While no cable is fitted, an optical module's fibre port has to be kept clean by a closure that fingers can pull out and push in many times, 100,000 of them a year. With depths in mm from the port's front face, the mouth is 13.1 x 8.0; behind it lie two latch hooks 8.5 apart and guides 5.05 apart and 7.6 wide, at depths of 5.5 to 10.6, where a flat flange ends the room. A ferrule of 6.4 x 2.5 stands 0.2 proud of that flange, with two guide pins reaching 2.4 further out, and neither its polished face nor the pins may be touched; outside, two rails 14.5 apart run forward on either side.

The closure must grip lightly without a latch and do no harm to the port, so I mould it in soft TPE.

A stem of 8.4 x 4.85 mm passes between the hooks and seats on the flange, 10.6 mm deep. It is hollow, 6.8 x 3.0 mm at its end, so it forms a cap around the ferrule and the pins without touching them. Dust is kept out there, at the flange, and the head of 12.3 x 7.5 mm only shields the mouth.

A rounded bead above and below makes the stem 5.55 mm high between guides 5.05 mm apart. Each bead is squeezed by a little over 0.2 mm, and that friction holds the plug.

The grip narrows to a waist 1.6 mm thick and ends in a bar 3.5 mm thick, so two fingers don't slip off. At 12.3 mm the head stays clear of the rails. A side core in the mould hollows the stem.

CAD program (CadQuery, mm):

```python
"""Dust plug.

y runs into the port, whose front face lies at y = -33.4; x (across) and z (up) are measured from the port's axis.
"""

import cadquery as cq

MATING_Y = -23.0
BORE = (9.6, 5.05)
GUIDE_END = MATING_Y - 4.9
GUIDE_WIDTH = 7.6
GUIDE_LEAD = 0.9
HOOK_GAP = 8.5
FLANGE_Y = (MATING_Y + 0.2, MATING_Y + 1.5)
MT = (6.4, 2.5)
PLUG_HEAD, PLUG_WAIST, PLUG_GRIP = (12.3, 7.5), (8.2, 1.6), (9.2, 3.5)
PLUG_HEAD_Y, PLUG_END, PLUG_SQUEEZE = (-35.4, -33.3), -44.3, 0.25

neck = PLUG_END + 1.1


def waisted(plane, k):
    """The grip's outline on a plane with its x along the port, extruded both ways."""
    head, waist, grip = PLUG_HEAD[k] / 2, PLUG_WAIST[k] / 2, PLUG_GRIP[k] / 2
    return (
        cq.Workplane(plane)
        .moveTo(PLUG_HEAD_Y[0], head)
        .bezier([(PLUG_HEAD_Y[0] - 1.5, waist), (neck + 1.5, waist)], includeCurrent=True)
        .lineTo(neck, waist)
        .lineTo(neck, grip)
        .lineTo(PLUG_END, grip)
        .lineTo(PLUG_END, -grip)
        .lineTo(neck, -grip)
        .lineTo(neck, -waist)
        .lineTo(neck + 1.5, -waist)
        .bezier([(PLUG_HEAD_Y[0] - 1.5, -waist), (PLUG_HEAD_Y[0], -head)], includeCurrent=True)
        .lineTo(PLUG_HEAD_Y[1], -head)
        .lineTo(PLUG_HEAD_Y[1], head)
        .close()
        .extrude(PLUG_HEAD[0], both=True)
    )


def rounded(width, height, radius):
    """A rectangle with rounded corners."""
    return cq.Sketch().rect(width, height).vertices().fillet(radius)


# Finger grip: waisted from above and from the side
plug = (
    waisted(cq.Plane(origin=(0, 0, 0), xDir=(0, 1, 0), normal=(0, 0, 1)), 0)
    .intersect(waisted(cq.Plane.named("YZ"), 1))
    .edges()
    .filter(lambda e: e.Center().y < PLUG_END + 0.6)
    .fillet(0.3)
)

# Hollow stem that caps the ferrule, with a bead that the guides squeeze
stem_length = FLANGE_Y[0] - PLUG_HEAD_Y[1]
stem = (
    cq.Workplane("XZ", origin=(0, FLANGE_Y[0], 0))
    .placeSketch(rounded(HOOK_GAP - 0.1, BORE[1] - 0.2, 0.6))
    .extrude(stem_length)
)
beads = (
    cq.Workplane("YZ")
    .center((FLANGE_Y[0] + GUIDE_END + GUIDE_LEAD) / 2, 0)
    .rarray(1, BORE[1] + 2 * PLUG_SQUEEZE - 0.8, 1, 2)
    .ellipse(1.5, 0.4)
    .extrude(GUIDE_WIDTH / 2 - 0.5, both=True)
)
hollow = (
    cq.Workplane("XZ", origin=(0, FLANGE_Y[0], 0))
    .placeSketch(rounded(MT[0] + 0.4, MT[1] + 0.5, 0.3))
    .extrude(stem_length, taper=1)
)

result = plug.union(stem).union(beads).cut(hollow)
```
